When the tiller of a wrapping robot is let go, a spring swings the steering arm to one side. A rubber buffer under the deck catches it. This part holds the buffer.
- It hangs from the flat underside of a 12 mm steel deck. Take that face as datum.
- The arm is a 32 mm tube whose centre passes 26 mm below the deck. It strikes square to the part.
- The buffer is 50 mm across and 50 long, with an M10 × 28 stud. It bulges when squeezed and must not rub on the deck.
- It takes up to 62 J in 24 mm. Allow a peak of 5,200 N, twice the mean.
- 75 mm below the deck is free.
- 1,500 a year, for indoor use.

The blow bends the lug about its joint with the deck, so the buffer should sit high. But it needs room to bulge. With its centre 32 mm down, the rubber at rest would clear the deck by 7 mm and meet the arm only 6 mm off centre.

That gap would be too small. Squeezed from 50 to 26 mm, the rubber keeps its volume and swells to about 69 mm across, nearly 10 mm more on each side, so it would press on the deck by about 3 mm. The hole therefore sits 38 mm down, which leaves a gap of 13 mm at rest. The swollen rubber then lies between about 3 and 73 mm down, within the free 75 mm, and it meets the arm 12 mm off centre. But 69 mm is only the mean: the rubber can't spread at its bonded end, and would belly to about 78 mm in the middle if its whole face were squeezed. The arm squeezes less than that, so before the lug is cut, press a buffer in by 24 mm with a 32 mm tube, 12 mm off centre. If the rubber reaches more than 38 mm up or 37 mm down from its centre, the buffer must be slimmer and of harder rubber.

Even if the blow came at the buffer's centre, the moment at the deck would be 5,200 × 38 = 198 N m. A section 60 × 12 mm has a modulus of 1,440 mm³, which gives 137 MPa, under 60% of the yield of S235. The lug is laser-cut from the same 12 mm as the deck and welded to it.

The M10 thread is tapped straight into the plate, with 12 mm of engagement. The lug is 66 mm deep, so it backs the whole face of the buffer, whose lowest point is 63 mm down. Its two free corners are rounded to 20 mm and still lie outside the rubber.

The model, in CadQuery:

```python
"""Buffer lug. Its edge at y = 0 is welded to the deck's underside, and y runs down from there."""

import cadquery as cq

STEER_BUFFER_STUD = (10, 28)
BUFFER_LUG = (60, 66)
STEER_BUFFER_DROP = 38  # room for the rubber to swell under the deck
DECK_T = 12

wide, high = BUFFER_LUG
result = (
    cq.Workplane("XY")
    .rect(wide, high)
    .extrude(DECK_T)
    .translate((0, high / 2, 0))
    .edges("|Z and >Y")
    .fillet(20)
    .cut(
        cq.Workplane("XY")
        .center(0, STEER_BUFFER_DROP)
        .circle(STEER_BUFFER_STUD[0] / 2)
        .extrude(DECK_T)
    )
)
```
